A small drone's motor, a can 7.0 mm across, stands upright in a pod and needs a cap that centres its upper end, keeps it in and lets cooling air reach it. Heights are from the can's top face, on the motor's axis. The pod has a 10.7 mm bore with a shelf at -5.1 mm; three catches, 120° apart and 1.2 mm wide, reach in to a radius of 5.0 mm with their undersides at -3.4. A 3 mm propeller hub turns on the shaft from 1.1 mm up, and the blades sweep from 1.9 mm up. Full thrust pulls with 0.2 N, and the winding gives off up to 1.6 W. A repair bench must get the cap off without breaking it, and 800,000 are needed a year.

The cap has to go on with a push, stay on, and still come off for a new motor. I mould it in PP, which springs past the catches.

Its skirt is 10.6 mm across, so it slips into the bore and reaches 0.3 mm in under each catch. Three flats in the skirt, at a radius of 4.97 mm, let the catches pass: turned until they face them, the cap lifts off. Three inner ribs, 6.8 mm across, press on the 7 mm can. They centre it and keep the cap from turning by itself.

Three U-shaped windows, about 2.4 mm wide, let air in. They are open at the top, so the mould forms them without slides. The roof is 1 mm thick, ends 0.7 mm below the blades, and has a 3.6 mm hole that leaves 0.3 mm round the hub.

A notch in the skirt hides the gate's stub, which would otherwise rub in the bore.

CAD program (CadQuery, mm):

```python
"""Motor cap. Snaps under the pod's three catches, grips the can on three ribs and traps it. Turned until its windows face the catches, it lifts off.
Z = 0 lies 22.8 mm below the can's top face, on the motor's axis."""

import math

import cadquery as cq

DRAFT = 1
FIT = 0.2  # play between mouldings that slip together or latch
RIB_T = 0.7
POD_R = 4.85
POD_WALL = 0.75
COLLAR_Z = 19.4
CAP_Z, CAP_TOP, CAP_R, CAP_SKIRT_R, CAP_FLAT = 17.7, 24, 4.95, 5.3, 4.97
GATE_NOTCH = 1.6  # in the cap's skirt, so that the gate's stub stands clear of the pod's collar
WINDOW_W, WINDOW_Z, WINDOW_R, WINDOW_ANGLE = 2.4, 21, 3.85, 48
MOTOR_L = 16
MOTOR_Z = 6.8
POCKET_D = 6.8  # across the three straight crush ribs of the pod and of the cap
HUB_D = 3

top = (WINDOW_W - 0.1) / 2
bottom = top - 4 * math.tan(math.radians(DRAFT))
window = (
    cq.Workplane("YZ", origin=(WINDOW_R, 0, 0))
    .polyline([(-bottom, WINDOW_Z), (bottom, WINDOW_Z), (top, WINDOW_Z + 4), (-top, WINDOW_Z + 4)])
    .close()
    .extrude(2)
    .edges("|X and <Z")
    .fillet(0.8)
)

roof, step, top_r, hole = MOTOR_Z + MOTOR_L + FIT, COLLAR_Z - FIT, POD_R, HUB_D / 2 + 0.3
grip, wall = POCKET_D / 2, CAP_R - POD_WALL / 2
rib = (
    cq.Workplane("XZ")
    .polyline([(grip, roof + FIT), (grip, roof - 1.5), (grip + 0.3, roof - 2.4), (wall, roof - 2.4), (wall, roof + FIT)])
    .close()
    .extrude(RIB_T / 2, both=True)
)

cap = (
    cq.Workplane("XZ")
    .polyline([(CAP_R - POD_WALL, CAP_Z), (CAP_SKIRT_R - 0.3, CAP_Z), (CAP_SKIRT_R, CAP_Z + 0.6), (CAP_SKIRT_R, step), (CAP_R, step),
               (top_r, CAP_TOP), (hole, CAP_TOP), (hole, roof), (top_r - POD_WALL, roof)])
    .close()
    .revolve(360, (0, 0, 0), (0, 1, 0))
    .faces(">Z")
    .edges(cq.selectors.RadiusNthSelector(-1))
    .fillet(0.4)
)
for k in range(3):
    angle = WINDOW_ANGLE + 120 * k
    cap = cap.union(rib.rotate((0, 0, 0), (0, 0, 1), angle + 60))
    cap = cap.cut(window.rotate((0, 0, 0), (0, 0, 1), angle))

# a flat in the skirt under each window, and the gate's notch
flats = (
    cq.Workplane("XY", origin=(0, 0, CAP_Z))
    .polarArray(CAP_FLAT, WINDOW_ANGLE, 360, 3)
    .rect(1, CAP_SKIRT_R, centered=(False, True))
    .extrude(step - CAP_Z)
)
notch = (
    cq.Workplane("XY", origin=(CAP_FLAT, 0, CAP_Z))
    .rect(1, GATE_NOTCH, centered=(False, True))
    .extrude(step - CAP_Z)
)

result = cap.cut(flats).cut(notch)
```
